Under a small quadcopter, a battery pack is strapped up against the underside of a flat tray. Something soft must lie between them. Lengths run from the tray's front edge, widths from its centre line.

- Tray: 130 mm long and 50 wide, but only 44 wide between the strap notches.
- Pack: soft lithium polymer cells, 44 mm wide, 135 long, 335 g.
- Four screw heads stand 1.8 mm proud of the tray, each 4.2 mm across, at 30 and 50 mm, 9 mm either side of the centre line. They must never touch the cells, and a screwdriver must still reach them.
- Two straps, 16 mm wide, squeeze pack and tray together.
- The pack is shifted lengthways to balance the craft.
- Dew and dust; 3,000 a year.

The cells need a soft layer thicker than the screw heads. Foam sheet of 4 mm leaves 2.2 mm above heads that stand 1.8 mm proud, which is the room for squeezing under the straps. The foam must be a firm closed-cell one, such as polyethylene of about 33 kg/m³, which takes about 100 kPa to squeeze to half. A strap drawn to 20 N presses with 40 N, on at least 16 x 40 mm of pad, which is 63 kPa at most. So more than 2 mm of foam stays, and the heads don't reach the cells. A soft open-cell foam would go flat there, and soak up dew.

The pad is flat, so a steel-rule die cuts outline and holes in one stroke. It is 124 mm long and stops 3 mm short of each end of the tray. Its width of 40 mm keeps it 2 mm inside the strap notches on both sides, where a strap could otherwise catch and roll its edge.

Four holes of 6 mm surround the screw heads with 0.9 mm to spare, so a driver reaches them with the pad in place. The pad is glued to the tray, and stays there when the pack comes off. The corners are rounded to 4 mm, which leaves no sharp point to lift when the pack slides.

The part in CadQuery (millimetres):

```python
"""Battery pad. Keeps the cells off the screws' heads, which stay within a driver's reach.

y runs aft from the craft's middle, and the tray's front edge lies at y = 73. The pack lies at z = 0, the tray at z = 4.
"""

import cadquery as cq

CARRIER_YS = (103, 123)  # rows of screws for this tray, which slides 5 forward and 28 aft to balance the craft
V_SCREWS = 18
BATTERY = (44, 135, 27)
BATTERY_PAD_T = 4
BATTERY_PAD = (76, 200)
PAD_WELL = 6

CARRIER_HOLES = [(x, y) for y in CARRIER_YS for x in (-V_SCREWS / 2, V_SCREWS / 2)]

pad = (
    cq.Workplane("XY")
    .center(0, sum(BATTERY_PAD) / 2)
    .rect(BATTERY[0] - 4, BATTERY_PAD[1] - BATTERY_PAD[0])
    .extrude(BATTERY_PAD_T)
    .edges("|Z")
    .fillet(4)
)
wells = cq.Workplane("XY").pushPoints(CARRIER_HOLES).circle(PAD_WELL / 2).extrude(BATTERY_PAD_T)

result = pad.cut(wells)
```
